The sample rack needs two identical levels that keep its cups upright. The cups stand on a separate base and are 17 mm across and 45 mm high; the levels sit 7 and 19 mm above that base's underside.

From the rack's middle, the cups stand in ten columns 22.5 mm apart and six rows 20 mm apart. Two wire handles, 3 mm thick, run down through all levels at x = ±116.5, y = ±45, and are joined to each. A bottle holder begins at x = -124, and the platform underneath is 132 mm deep.

Cups must drop in and lift out by hand, yet stand where a needle expects them, within half a millimetre. Magnets turn below to stir the samples, so the levels must not screen them. Acidic samples get spilled and the rack is rinsed under the tap. 800 a year.

A level only steadies the cups and carries no weight, so a flat sheet is enough. I laser-cut it from 1.21 mm 304 stainless. It stands rinsing and spills without a coating, can be welded to the handles, and is practically non-magnetic, so the stirring field passes.

The 60 holes are 17.5 mm. A 17 mm cup then has 0.25 mm all round: it drops in freely and can't wander further than the needle allows. Between rows 2.5 mm of metal remains, and 5 mm between columns, which is enough for sheet that is only pushed sideways.

The outline is 242 × 124 mm, 3 mm short of the bottle holder and inside the platform. Corners are rounded to 5 mm for the hands. The laser leaves edges that can cut fingers that lift out cups or rinse the rack, so the cut sheet is brushed on both faces before it is welded to the handles. This breaks all edges of outline and holes by about 0.3 mm. The middle 0.6 mm of the thickness keeps the holes' full size, so the cups get no more play.

Four 3.1 mm holes fit the handle wires closely, so that small tack welds can bridge the gap. Both levels are the same piece.

The part in FreeCAD (millimetres):

```python
"""Rack deck."""

import FreeCAD as App
import Part
from FreeCAD import Vector

PANEL = 1.21
COLUMNS = 10
ROWS = 6
COLUMN_PITCH = 22.5
ROW_PITCH = 20
PLACES = [(COLUMN_PITCH * (c - (COLUMNS - 1) / 2), ROW_PITCH * (r - (ROWS - 1) / 2)) for c in range(COLUMNS) for r in range(ROWS)]
VIAL_D = 17
RACK_SIZE = (242, 124)
HANDLE_X = 116.5
HANDLE_SPAN = 90
HANDLE_D = 3


def slab(size, height, radius):
    box = Part.makeBox(size[0], size[1], height, Vector(-size[0] / 2, -size[1] / 2, 0))
    upright = [e for e in box.Edges if e.BoundBox.ZLength > height / 2]
    return box.makeFillet(radius, upright)


def rods(spots, d, height):
    return [Part.makeCylinder(d / 2, height, Vector(x, y, 0)) for x, y in spots]


HANDLE_HOLES = [(x, y) for x in (-HANDLE_X, HANDLE_X) for y in (-HANDLE_SPAN / 2, HANDLE_SPAN / 2)]


def make_rack_deck():
    """Brushed on both faces after cutting, which breaks all edges 0.3; the break isn't drawn"""
    deck = slab(RACK_SIZE, PANEL, 5)
    deck = deck.cut(rods(HANDLE_HOLES, HANDLE_D + 0.1, PANEL))
    deck = deck.cut(rods(PLACES, VIAL_D + 0.5, PANEL))
    return deck


result = make_rack_deck()
Part.show(result)
```
